A safety scanner at the front of an indoor robot must look out 100 mm above the floor, within 3 mm, to see the legs of stands and trolleys. Design what holds it to the nose bar.

Heights are from the floor, distances forward from the bar's centreline:
- Bar: 30 mm square, top face at 65 mm, with an 8 mm slot along the middle of that face.
- Scanner: 60 × 60 mm foot, 0.25 kg, M3 threads on 40 × 40 mm, scan plane 64 mm above its foot.
- Its two plugs leave rearward, 38 mm above the foot, and pass over the bar.
- Nothing may reach further forward than 96 mm or hang lower than 30 mm.
- Knocks: 50 N down on the scanner.
- One per robot, 20 a year.

The scan plane decides the shape. The scanner's foot must stand about 36 mm high, but the bar's top is at 65, so the bracket steps down in front of the bar. One strip of 1.9 mm 5052 with two bends does it, laser cut and folded.

The strip is 70 mm wide. It lies on the bar, drops 30 mm and runs forward. The seat comes to 65 + 1.9 − 30 = 36.9 mm and the plane to 100.9 mm. The underside is at 35 mm. The scanner's centre lies 57 mm forward, which leaves room behind it for the plugs, and the strip ends at 90 mm.

Two M5 screws, 50 mm apart, go into slot nuts. A 50 N knock bends the strip most over the bar's front edge, 15 mm forward, with 50 × (57 − 15) = 2.1 N m. The full 70 mm of width carries it there, and the stress is about 50 MPa, under a third of this alloy's yield.

The part in build123d (millimetres):

```python
"""Scanner bracket. Drawn on its back, with its origin over the nose bar's slot; it carries the front scanner."""

from build123d import *

SHEET = 1.9
BEND_R = 2
CLEAR = {3: 3.4, 4: 4.5, 5: 5.5, 6: 6.6, 8: 9, 10: 11}
BRACKET_SCREWS = 50
SCANNER, SCANNER_FEET, SCANNER_REACH, SCANNER_STEP = (60, 60, 46), (40, 40), 57, (20, 30)  # its foot, and the step in the front one's bracket
QUARTERS = [(1, 1), (-1, 1), (-1, -1), (1, -1)]
UNDER = (Align.CENTER, Align.CENTER, Align.MAX)


def four(span, centre=(0, 0)):
    """The corners of a rectangular hole pattern."""
    return [(centre[0] + a * span[0] / 2, centre[1] + b * span[1] / 2) for a, b in QUARTERS]


def folded(plane, corners, t):
    """The section of a bent sheet: one face runs through the corners, and the metal lies to its left."""
    face = [Vector(*c) for c in corners]
    ways = [(b - a).normalized() for a, b in zip(face, face[1:])]
    left = [Vector(-w.Y, w.X) for w in ways]
    back = [p + (a + b) * (t / (1 + a.dot(b))) for p, a, b in zip(face, [left[0], *left], [*left, left[-1]])]
    with BuildSketch(plane) as section:
        Polygon(*face, *back[::-1], align=None)
        for p, q, a, b in zip(face[1:], back[1:], ways, ways[1:]):
            inner, outer = (q, p) if a.cross(b).Z > 0 else (p, q)
            fillet(section.vertices().sort_by_distance(outer)[0], BEND_R + t)
            fillet(section.vertices().sort_by_distance(inner)[0], BEND_R)
    return section.sketch


def drill(points, d, plane=Plane.XY, depth=None):
    """In the open part: a pattern of plain holes, sunk from that plane."""
    with Locations(plane):
        with Locations(*points):
            if depth:
                Cylinder(d / 2, depth, align=UNDER, mode=Mode.SUBTRACT)
            else:
                Hole(d / 2)


step, rise = SCANNER_STEP
with BuildPart() as bracket:
    extrude(folded(Plane.YZ, [(-12, 0), (step, 0), (step, rise), (SCANNER_REACH + SCANNER[1] / 2 + 3, rise)], SHEET), BRACKET_SCREWS / 2 + 10, both=True)
    drill([(a * BRACKET_SCREWS / 2, 0) for a in (1, -1)], CLEAR[5])
    drill(four(SCANNER_FEET, (0, SCANNER_REACH)), CLEAR[3])

result = bracket.part
```
